Casting that carries and drives the hob of a gear hobbing machine, and swivels ±45° on a slide. Datum: the swivel axis at the slide's face; x points to the work, y along the spindle.

- Slide: 240 mm bore; circular T-slot of 305 mm radius for M20 bolts. A worm wheel on six M12 (205 mm circle) seats at x = −44.
- Spindle axis x = 305. Its 170 mm quill spans y = 300 to 610, shifts ±20 and is clamped by a separate cap.
- Spindle gear: 407 mm across, y = 680 to 740. A cover closes the gear room at 790.
- Pinion shaft x = 65: 90 mm bearings at y = −133 to −110 and 562 to 582. A bevel on the swivel axis drives it.
- Hob: 250 × 300 mm at most, cutting at y = 0.
- Shift screw of the quill: 30 mm, at x = 105 and 110 mm above the swivel axis. Its yoke, 20 mm thick, sits on the quill's end at y = 610.
- Outboard support of the hob's arbor: a 270 mm half-round, which two bars on M12 screws clamp in the trough at y = −290 to −150.
- Coolant: in by a hose nipple at y = 515, out by a cock at y = 40; both are G1/2, at x = 160 and 205 mm above the swivel axis.
- Turning moment: 3.6 kN m of weight (estimated) plus 12 kN × 0.15 m.
- 20 a year; no permanent tooling.

One casting holds the spindle, pinion and swivel axes true to one another. It is GJL-300, which is stiff and damps an interrupted cut. It is cast round a foam pattern, since 20 a year don't pay for permanent tooling, then relieved, milled and bored.

- **Swivel flange:** 720 mm across and 35 mm thick, with eight bolts. At 40 kN each they hold 8 × 40 × 0.15 × 0.305 = 14.6 kN m by friction, against 5.4.
- **Quill bore:** open at the spindle's axis for the cap. Half of the joint face is cut 0.5 mm lower, so the cap's screws there can close the bore on the quill.
- **Trough:** 270 mm across, 10 mm clear of the largest hob. Its front edge stays 20 mm behind the hob's axis, out of the blank's way.
- **Gear drum:** 480 mm outside and 424 mm inside, which leaves 8.5 mm round the gear.
- **Pinion seats:** both 90 mm, so they are bored in line at one size.

CAD program (FreeCAD, mm):

```python
"""Hob head. Here x = 0 lies 95 mm behind the slide's face; y and z are as in the brief."""

import math
import FreeCAD as App
import Part
from FreeCAD import Vector

X, Y, Z = Vector(1, 0, 0), Vector(0, 1, 0), Vector(0, 0, 1)
SIDES = (-1, 1)


def both(half, middle=0):
    return middle - half, middle + half


def polar(radius, angle):
    return radius * math.cos(math.radians(angle)), radius * math.sin(math.radians(angle))


def circle_of(d, count, start=0):
    return [polar(d / 2, start + 360 * k / count) for k in range(count)]


def grid(us, vs):
    return [(u, v) for u in us for v in vs]


def pos(x=0, y=0, z=0):
    return App.Placement(Vector(x, y, z), App.Rotation())


def turn(angle):
    return App.Placement(Vector(), App.Rotation(Z, angle))


def facing(way, x=0, y=0, z=0):
    """A place whose z axis points along way; on a wall its y axis points up."""
    x_dir = X if abs(way.z) > 0.99 else Z.cross(way)
    return App.Placement(Vector(x, y, z), App.Rotation(x_dir, way.cross(x_dir), way, "ZXY"))


def along(z, way=1):
    """A station on the z axis, which way = -1 turns round; the x axis stays as it is."""
    return App.Placement(Vector(0, 0, z), App.Rotation(X, 0 if way > 0 else 180))


class Bolts:
    """Screws of one size at points of a joint face; their heads bear grip above it."""

    def __init__(self, d, length, grip, points, face=pos()):
        self.d, self.length, self.grip = d, length, grip
        self.seats = [face * pos(u, v) for u, v in points]


CLEARANCE = {4: 4.5, 5: 5.5, 6: 6.6, 8: 9, 10: 11, 12: 13.5, 16: 17.5, 20: 22, 24: 26}
BEARING = {"6208": (40, 80, 18), "6308": (40, 90, 23), "6210": (50, 90, 20), "6016": (80, 125, 22), "32016": (80, 125, 29), "32018": (90, 140, 32)}
SEAL = {40: (62, 8), 50: (72, 8), 70: (90, 10), 80: (110, 10), 105: (140, 12)}  # DIN 3760: outside, width
G_HALF = 20.96
PLAY = 0.06  # of running fits
N7 = -0.025
DRIVE_BEVEL_BACK = 110
TICK_D = 2
TICK_DEPTH = 0.2
TIE_STUD = Bolts(6, 8, 0, [(0, 0)])
SWIVEL = 45
SHIFT = 20
DISC_FACE = 95
INNER_SLOT_R = 305
SWIVEL_STOP_R = 245
SWIVEL_STOP_AT = facing(X, DISC_FACE, 0, -SWIVEL_STOP_R)
T_BOLT_ANGLES = (45, 75, 105, 135, 225, 255, 285, 315)
SWIVEL_X = 31
SWIVEL_W = 40
SPIGOT_D = 240
SWIVEL_BOLTS = Bolts(12, 40, 21, circle_of(205, 6), facing(-Z, z=SWIVEL_W / 2))
SWIVEL_DOWELS = [facing(-Z, *at, SWIVEL_W / 2) for at in circle_of(205, 2, 30)]
HOB_X = 400
PINION_X = 160
SPINDLE_AXIS, PINION_AXIS = facing(Y, HOB_X), facing(Y, PINION_X)
HEAD_FLANGE_D, HEAD_FLANGE_FACE, HEAD_FRONT, HEAD_Z, TROUGH_D = 720, 130, 380, 170, 270
HEAD_SCALE, HEAD_TICK_L = (HEAD_FLANGE_D, 18, 2 * SWIVEL, 90 - SWIVEL), 15
HEAD_Y, BLOCK_Z = (-340, 300, 560, 690, 790), 205  # near end, bearing block, cone, drum, cover joint
DRUM_D = 480
DRUM_FLOOR = 590
PINION_LOBE, PINION_SEATS = 176, (-DRIVE_BEVEL_BACK - BEARING["6308"][2], DRUM_FLOOR - 28)  # a 6308 behind the bevel, and a 6210 beside the pinion
ANVIL_Y = PINION_SEATS[0] - 33  # mouth of the capped bore through which the 6308 is backed for pressing, or driven out
QUILL_D = 170
GEAR_Y = (680, 740)
CLAMP_GAP = 0.5  # under the spindle cap's upper screws, which draw it onto the quill
SPINDLE_CAP_BOLTS = Bolts(16, 55, 28, grid((345, 430, 515), both(112)) + grid((345, 480), both(172)), facing(X, HOB_X))
DRUM_BOLTS = Bolts(10, 30, 14, [polar(226, a) for a in (75, 125, 180, 235, 285)] + [(200, -112)], SPINDLE_AXIS * pos(0, 0, HEAD_Y[4]))
DRUM_DOWELS = [SPINDLE_AXIS * pos(*polar(226, a), HEAD_Y[4]) for a in (100, 305)]
DRUM_DRAIN_AT = facing(-Z, HOB_X, 725, -DRUM_D / 2)  # the spindle gear dips in the oil, which stands up to a sight glass in the cover
SHIFT_AT = (200, 110)
SHIFT_D = 30
SHIFT_AXIS = facing(Y, SHIFT_AT[0], 0, SHIFT_AT[1])
YOKE_REACH, YOKE_TURN = math.dist((HOB_X, 0), SHIFT_AT), turn(math.degrees(math.atan2(SHIFT_AT[1], HOB_X - SHIFT_AT[0])))
SHIFT_CAP_BOLTS = Bolts(6, 30, 18, circle_of(82, 3))
BAR = (215, 58, 25)
BAR_BOLTS = Bolts(12, 35, 12, grid(both(65), [11]))
BARS = [facing(X, HEAD_FRONT, HEAD_Y[0] + BAR[0] / 2, s * (HEAD_Z - BAR[1] / 2)) * turn(90 - 90 * s) for s in SIDES]
COCK_AT = pos(255, 40, BLOCK_Z)
NIPPLE_AT = COCK_AT * pos(0, 475)
GALLERY_AT = facing(-Y, COCK_AT.Base.x, HEAD_Y[0], 145)
DIVIDER_AT = pos(300, 238, HEAD_Z)
DIVIDER_BOLTS = Bolts(6, 40, 30, grid([0], both(43)))
HEAD_TIES = [facing(-Y, 142, HEAD_Y[0], 10) * turn(8), pos(240, -255, HEAD_Z) * turn(-50), pos(335, -110, HEAD_Z)]
QUILL_OIL = ((375, 356), (520, 539))  # the middle of each oil slot, and its hole beside the bearing
QUILL_OIL_AT = (SPINDLE_AXIS * YOKE_TURN * pos(QUILL_D / 2, 0)).Base
OIL_POINTS = [*[pos(round(QUILL_OIL_AT.x), y, BLOCK_Z) for y, _ in QUILL_OIL], pos(HOB_X, 760, DRUM_D / 2)]
HEAD_FILLER_AT = facing(X, HOB_X - TROUGH_D / 2)  # grease for the bevels in the head


def block(xs, ys, zs):
    """A block between limits."""
    (x0, x1), (y0, y1), (z0, z1) = sorted(xs), sorted(ys), sorted(zs)
    return Part.makeBox(x1 - x0, y1 - y0, z1 - z0, Vector(x0, y0, z0))


def cylinders(d, span, *places):
    """A cylinder over span along the z axis of each place."""
    solid = Part.makeCylinder(d / 2, span[1] - span[0], Vector(0, 0, span[0]))
    return [solid.transformed(at.toMatrix()) for at in places]


def turned(corners, at):
    """An outline in (radius, z), revolved about the z axis of a place."""
    points = [Vector(r, 0, z) for r, z in corners]
    face = Part.Face(Part.makePolygon(points + points[:1]))
    return face.revolve(Vector(0, 0, 0), Z, 360).transformed(at.toMatrix())


def tap(bolts, *places):
    """The tapped holes under a set of screws."""
    return cylinders(bolts.d, (bolts.grip - bolts.length - bolts.d / 2, 0), *[at * seat for at in places for seat in bolts.seats])


def oval(size, span, at):
    """A slot of overall length and width, centred on a place."""
    s, r, z = (size[0] - size[1]) / 2, size[1] / 2, span[0]
    a, b, c, d = Vector(-s, -r, z), Vector(s, -r, z), Vector(s, r, z), Vector(-s, r, z)
    curves = [Part.LineSegment(a, b), Part.Arc(b, Vector(s + r, 0, z), c),
              Part.LineSegment(c, d), Part.Arc(d, Vector(-s - r, 0, z), a)]
    face = Part.Face(Part.Wire([curve.toShape() for curve in curves]))
    return face.extrude(Vector(0, 0, span[1] - span[0])).transformed(at.toMatrix())


def ticks(d, count, arc=360, start=0):
    """The places of the cutter that engraves the graduations of a rim."""
    return [pos(*polar((d + TICK_D) / 2 - TICK_DEPTH, start + arc * k / count)) for k in range(count + (arc < 360))]


def drum_outline(span):
    """The housing round the spindle gear, its pinion and the shift screw."""
    y, length = span[0], span[1] - span[0]
    lean = math.degrees(math.acos((DRUM_D - PINION_LOBE) / 2 / (HOB_X - PINION_X)))
    a, b, c, d = [Vector(x - polar(size / 2, lean)[0], y, side * polar(size / 2, lean)[1])
                  for x, size, side in ((HOB_X, DRUM_D, 1), (PINION_X, PINION_LOBE, 1), (PINION_X, PINION_LOBE, -1), (HOB_X, DRUM_D, -1))]
    curves = [Part.LineSegment(a, b), Part.Arc(b, Vector(PINION_X - PINION_LOBE / 2, y, 0), c),
              Part.LineSegment(c, d), Part.Arc(d, Vector(HOB_X + DRUM_D / 2, y, 0), a)]
    drum = Part.Face(Part.Wire([curve.toShape() for curve in curves])).extrude(Vector(0, length, 0))
    lobe = Part.makeCylinder(50, length, Vector(SHIFT_AT[0], y, SHIFT_AT[1]), Y)
    return drum.fuse(lobe).removeSplitter()


near, block_y, cone_y, drum_y, end = HEAD_Y
axis, back = facing(X), DISC_FACE + 5

# swivel flange, trough, bearing block and gear drum
flange = cylinders(HEAD_FLANGE_D, (DISC_FACE, HEAD_FLANGE_FACE), axis)[0]
flange = flange.makeFillet(12, [e for e in flange.Edges if e.CenterOfMass.x > HEAD_FLANGE_FACE - 1])

trough = block((back, HEAD_FRONT), (near, block_y), both(HEAD_Z))
trough = trough.makeFillet(45, [e for e in trough.Edges if e.CenterOfMass.x < back + 1 and e.CenterOfMass.z > HEAD_Z - 1])

webs = []
for side in SIDES:
    corners = [(back, side * HEAD_Z), (300, side * HEAD_Z), (HEAD_FLANGE_FACE, side * 262), (back, side * 262)]
    points = [Vector(x, -165, z) for x, z in corners]
    webs.append(Part.Face(Part.makePolygon(points + points[:1])).extrude(Vector(0, 330, 0)))

bearing_block = block((back, HOB_X), (block_y, drum_y), both(BLOCK_Z))
bearing_block = bearing_block.makeFillet(60, [e for e in bearing_block.Edges if e.CenterOfMass.x < back + 1 and abs(e.CenterOfMass.z) > BLOCK_Z - 1])

cone = Part.makeCone(BLOCK_Z + 3, DRUM_D / 2, drum_y - cone_y, Vector(0, 0, cone_y)).transformed(SPINDLE_AXIS.toMatrix())

head = flange
for solid in (
    *cylinders(SPIGOT_D - PLAY, (SWIVEL_X + SWIVEL_W / 2, DISC_FACE), axis),
    trough,
    *webs,
    bearing_block,
    cone,
    drum_outline((drum_y, end)),
    *cylinders(50, (-40, 0), COCK_AT),
    *cylinders(24, (-10, 0), OIL_POINTS[2]),
    *cylinders(40, (-10, 0), DRUM_DRAIN_AT),
):
    head = head.fuse(solid)
head = head.removeSplitter()

cuts = [
    cylinders(TROUGH_D, (near, block_y), SPINDLE_AXIS),
    cylinders(QUILL_D, (block_y, end), SPINDLE_AXIS),
    block((HOB_X - CLAMP_GAP, HOB_X), (block_y, cone_y), (0, BLOCK_Z)),
]

# rooms of the gears, the yoke and the bevels
(first, second), seat = PINION_SEATS, (BEARING["6210"][1] + N7) / 2
cuts += [
    turned([(0, DRUM_FLOOR), (180, DRUM_FLOOR), (212, GEAR_Y[0] - SHIFT - 6), (212, end), (0, end)], SPINDLE_AXIS),
    oval((YOKE_REACH + 68, 68), (DRUM_FLOOR, end), SPINDLE_AXIS * YOKE_TURN * pos(YOKE_REACH / 2, 0)),
    turned([(0, first - 8), (40, first - 8), (40, first), (seat, first), (seat, first + 25), (48, first + 30), (48, -85), (82, -85), (82, 45), (48, 45),
            (48, second - 5), (seat, second - 5), (seat, DRUM_FLOOR), (52, DRUM_FLOOR), (52, end), (0, end)], PINION_AXIS),
    cylinders(SEAL[40][0], (ANVIL_Y, first), PINION_AXIS),
    cylinders(166, (0, PINION_X), axis),
    cylinders(G_HALF, (-30, 5), HEAD_FILLER_AT),
]
for ys in ((near + 30, ANVIL_Y), (block_y + 100, cone_y)):
    room = block((DISC_FACE, 235), ys, (-HEAD_Z + 30, -70 if ys[0] > 0 else 65))
    cuts.append(room.makeFillet(20, [e for e in room.Edges if e.BoundBox.XLength > 1]))
cuts += [
    cylinders(SHIFT_D + PLAY, (near, near + 60), SHIFT_AXIS),
    cylinders(SHIFT_D + 2, (near + 60, end), SHIFT_AXIS),
    # coolant passage from the hose nipple to the cock
    cylinders(G_HALF, (-20, 0), COCK_AT, NIPPLE_AT, GALLERY_AT),
    cylinders(50, (0, 20), COCK_AT),
    cylinders(16, (GALLERY_AT.Base.z - BLOCK_Z, 0), COCK_AT, NIPPLE_AT),
    cylinders(18, (near - NIPPLE_AT.Base.y - 15, 0), GALLERY_AT),
    cylinders(10, (-12, 0), *OIL_POINTS),
    cylinders(6, (-175, 0), *OIL_POINTS),
    cylinders(G_HALF, (-35, 0), DRUM_DRAIN_AT),
    cylinders(16, (0, 28), SWIVEL_STOP_AT),
    cylinders(16, (-25, 0), *[axis * along(SWIVEL_X) * at for at in SWIVEL_DOWELS]),
    cylinders(8, (-18, 0), *DRUM_DOWELS),
    cylinders(CLEARANCE[20], (DISC_FACE, HEAD_FLANGE_FACE), *[axis * pos(*polar(INNER_SLOT_R, a)) for a in T_BOLT_ANGLES]),
    cylinders(TICK_D, (0, HEAD_TICK_L), *[axis * pos(0, 0, DISC_FACE) * at for at in ticks(*HEAD_SCALE)]),
    tap(SPINDLE_CAP_BOLTS, pos()),
    tap(DRUM_BOLTS, pos()),
    tap(BAR_BOLTS, *BARS),
    tap(SWIVEL_BOLTS, axis * along(SWIVEL_X)),
    tap(SHIFT_CAP_BOLTS, SHIFT_AXIS * along(near, -1)),
    tap(DIVIDER_BOLTS, DIVIDER_AT),
    tap(TIE_STUD, *HEAD_TIES),
]
for tools in cuts:
    head = head.cut(tools)

result = head.removeSplitter()
Part.show(result)
```
